- Anchors the lower ends of two gas springs on the outside of a washer's 2 mm stainless side wall.
- Datum: midpoint between the springs' two pins, on the wall.
- The pins are 90 mm apart, on a line that falls 23° toward the rear.
- Each pin has a 10 mm spigot, 3 mm long, behind an 18 mm shoulder; it is welded on for good.
- The springs push at 17 mm from the wall's face, with 350 N each when extended and about 450 N when compressed.
- On the left wall a hatch occupies the area more than 50 mm in front of the datum and more than 63 mm below it.
- Wet, with alkaline splashes.
- One on each side wall, 120 a year.

Two springs at 450 N, 17 mm off the wall, make a moment of about 15 N·m that would dent 2 mm sheet if the pins were welded straight to it. A pad of 4 mm 304 plate, 150 x 60 mm, spreads it to a weld round a much larger outline.

The two holes are 10.2 mm, at 90 mm pitch. They locate the 3 mm spigots, which end inside the 4 mm plate, so the pad still lies flat on the wall. The 18 mm shoulders cover the holes and give the weld an edge to run round.

The pad reaches 30 mm beyond the pins all round. Set at 23°, it passes clear of the hatch. Corners are rounded to 8 mm, so the weld can go round without stopping. It is laser cut, tumbled and passivated after welding.

The model, in FreeCAD:

```python
"""Strut pad."""

import FreeCAD as App
import Part
from FreeCAD import Vector

SIDES = (-1, 1)  # left, right
PAD = 4
GAP = 0.2
PIN = 10
STRUT_PITCH = 90

t = PAD
holes = [(side * STRUT_PITCH / 2, 0) for side in SIDES]
d = PIN + GAP
radius = 8

length = STRUT_PITCH + 60
width = 60

pad = Part.makeBox(length, width, t, Vector(-length / 2, -width / 2, 0))
corners = [e for e in pad.Edges if abs(e.tangentAt(e.FirstParameter).z) > 0.99]
pad = pad.makeFillet(radius, corners)

pins = [Part.makeCylinder(d / 2, t + 2, Vector(x, y, -1)) for x, y in holes]
result = pad.cut(pins)

Part.show(result)
```
